Spray booms on a drone swing forward for transport. This part fixes a boom's pivot to the rear leg, one on each side of the aircraft, 40,000 a year.

Datum: the leg fitting's upright round face, x outward from its middle.
- The face is 43 mm across, with an M8 thread in its middle and a 4 mm dowel 13 mm to the rear of it, level with it and standing out 6 mm.
- The boom turns on an upright M8 bolt at x = 30 mm. Its tongue is 18 mm thick, with a rubber washer above and below that brakes it when squeezed to 1.7 mm.
- Working position: swept 27.5° back from x. Folded: 113.5° forward of that. Both need a firm stop against the tongue, which is 24 mm wide.
- The boom weighs up to 1 kg, centred about 500 mm out; allow 2 g.
- Wet with spray.

A fork takes the boom's weight as a couple between two ears: about 10 N·m over 27 mm is 370 N each, little for ears that are over 5 mm thick. The gap between them is 21.4 mm, which is the tongue plus two washers at 1.7 mm, so the fork sets the braking. That holds only with a lock nut on the pivot bolt, run up until it just touches the ear: tightened as an M8 usually is, to over 10 kN, it would bend the ears past yield.

I die-cast it in A380, with the die opening along the fork, so the slot needs no milling. Two walls between the ears are the stops, one for each end of the 113.5° swing. The pivot hole is drilled through both ears at once. Spray pits bare A380, most of all beside stainless screws, so the drilled casting gets a trivalent chromium conversion coat all over, under 1 µm thick, and then paint, with the drilled holes plugged to keep their size.

The foot is 68 mm across and 6 mm thick, on one M8 screw. Because the boom is swept back, its weight also tries to twist the foot round that screw, so the dowel's hole is needed. The fork is the same above and below its middle. Turned over, the casting serves the other side, and one die is enough.

The model, in build123d:

```python
"""Boom base."""

import math
from collections import namedtuple
from functools import cache
from build123d import *

ADD, CUT, KEEP = Mode.ADD, Mode.SUBTRACT, Mode.INTERSECT
UP = (0, 0, 1)
DOWN = (0, 0, -1)
RIGHT = (1, 0, 0)
Bore = namedtuple("Bore", "at along d depth tap thread ream", defaults=(0, 0, False))  # a hole that is drilled, tapped or reamed


def sin(a):
    return math.sin(math.radians(a))


def cos(a):
    return math.cos(math.radians(a))


def tan(a):
    return math.tan(math.radians(a))


BOOM_SWEEP = 27.5
BOOM_FOLD = 113.5
BOOM_PIVOT = 30
BOOM_TONGUE = 9
BOOM_GAP = 1.7
BOOM_DOWEL = 13


def outline(points):
    """A face from corners (u, v), or (u, v, radius) where the corner is rounded."""
    if sum(a[0] * b[1] - a[1] * b[0] for a, b in zip(points, [*points[1:], points[0]])) < 0:
        points = points[::-1]
    edges, ends = [], []
    for before, here, after in zip([points[-1], *points[:-1]], points, [*points[1:], points[0]]):
        p, r = Vector(*here[:2]), here[2] if len(here) > 2 else 0
        a, b = (Vector(*before[:2]) - p).normalized(), (Vector(*after[:2]) - p).normalized()
        half = a.get_angle(b) / 2
        ends.append((p + a * (r / tan(half)), p + b * (r / tan(half))))
        edges.append(r and Edge.make_three_point_arc(ends[-1][0], p + (a + b).normalized() * (r / sin(half) - r), ends[-1][1]))
    lines = [Edge.make_line(a[1], b[0]) for a, b in zip(ends, [*ends[1:], ends[0]]) if (a[1] - b[0]).length > 1e-6]
    face = Face(Wire([e for e in edges if e] + lines))
    return face if face.normal_at().Z > 0 else -face


def oblong(u0, u1, v0, v1, r=0):
    return outline([(u0, v0, r), (u1, v0, r), (u1, v1, r), (u0, v1, r)])


def pad(sketch, start, end, draft=0, mode=ADD, on=Plane.XY):
    """Extrudes a sketch from start to end along the plane's normal; it narrows by the draft on its way."""
    face = on * Pos(0, 0, start) * sketch
    way = on.z_dir * math.copysign(1, end - start)
    return extrude(face if face.normal_at().dot(way) > 0 else -face, abs(end - start), dir=way, taper=draft, mode=mode, clean=False)


def lathe(profile, mode=ADD, at=(0, 0, 0), along=UP):
    """Revolves a profile of (radius, height) corners about an axis."""
    plane = Plane(at, x_dir=DOWN if Vector(along).Z == 0 else None, z_dir=along)
    return revolve(plane * (Plane.XZ * outline(profile)), Axis(at, along), mode=mode, clean=False)


def swept(rows, on=Plane.YZ):
    """A loft through rounded rectangles: (place along the plane's normal, u0, u1, v0, v1, corner radius)."""
    return Solid.make_loft([(on * Pos(0, 0, w) * oblong(*row)).outer_wire() for w, *row in rows], ruled=True)


def drill(bores):
    """Cuts holes; threads are plain at the major diameter, and a blind hole ends in the drill's point."""
    tools = []
    for b in bores:
        r, major = b.d / 2, (b.tap or b.d) / 2
        step = [(major, b.thread), (r, b.thread)] if 0 < b.thread < b.depth else []
        profile = [(0, -0.5), (major, -0.5), *step, (r if step else major, b.depth), (0, b.depth + 0.6 * r)]
        tools.append(Solid.revolve(Plane(b.at, z_dir=b.along) * (Plane.XZ * outline(profile)), 360, Axis(b.at, b.along)))
    add(tools, mode=CUT)


@cache
def make_boom_base(raw=False):
    """A round foot on the leg fitting, with a fork; x runs outward and y to the rear, and two walls stop the open and the folded boom."""
    gap, reach = BOOM_TONGUE + BOOM_GAP, BOOM_PIVOT
    stop = (reach + 20 * cos(BOOM_SWEEP) - 12 * sin(BOOM_SWEEP), 20 * sin(BOOM_SWEEP) + 12 * cos(BOOM_SWEEP) + 0.05)
    folded = BOOM_FOLD - BOOM_SWEEP
    shut = (reach + 20 * cos(folded) - 12.05 * sin(folded), -20 * sin(folded) - 12 * cos(folded))
    with BuildPart() as part:
        lathe([(4.5, 0), (34, 0), (33.6, 4, 1), (28, 6), (4.7, 6)], along=RIGHT)
        for s in (1, -1):
            with BuildPart(mode=Mode.PRIVATE) as ear:
                pad(outline([(4, -24), (reach + 16, -13, 13), (reach + 16, 8, 12), (reach + 12, stop[1] + 4, 2), (4, stop[1] + 5.5)]), s * 5, s * 20)
                pad(outline([(4, s * (gap - 0.25)), (50, s * (gap + 0.2)), (50, s * (gap + 5.4)), (4, s * (gap + 5.9))]), -40, 40, mode=KEEP, on=Plane.XZ)
            add(ear.part)
        add(swept([(4, shut[1] - 0.4, shut[1] + 4, -12, 12, 0), (shut[0] - 0.4, shut[1], shut[1] + 3.6, -12, 12, 0)]))
        add(swept([(4, stop[1] - 0.5, stop[1] + 5, -12, 12, 0), (stop[0], stop[1], stop[1] + 3.6, -12, 12, 0)]))
        if not raw:
            drill(boom_base_holes())
    return part.part


def boom_base_holes():
    return [Bore((BOOM_PIVOT, 0, 17), DOWN, 8.1, 34), Bore((0, BOOM_DOWEL, 0), RIGHT, 4.1, 6.5)]


result = make_boom_base()
```
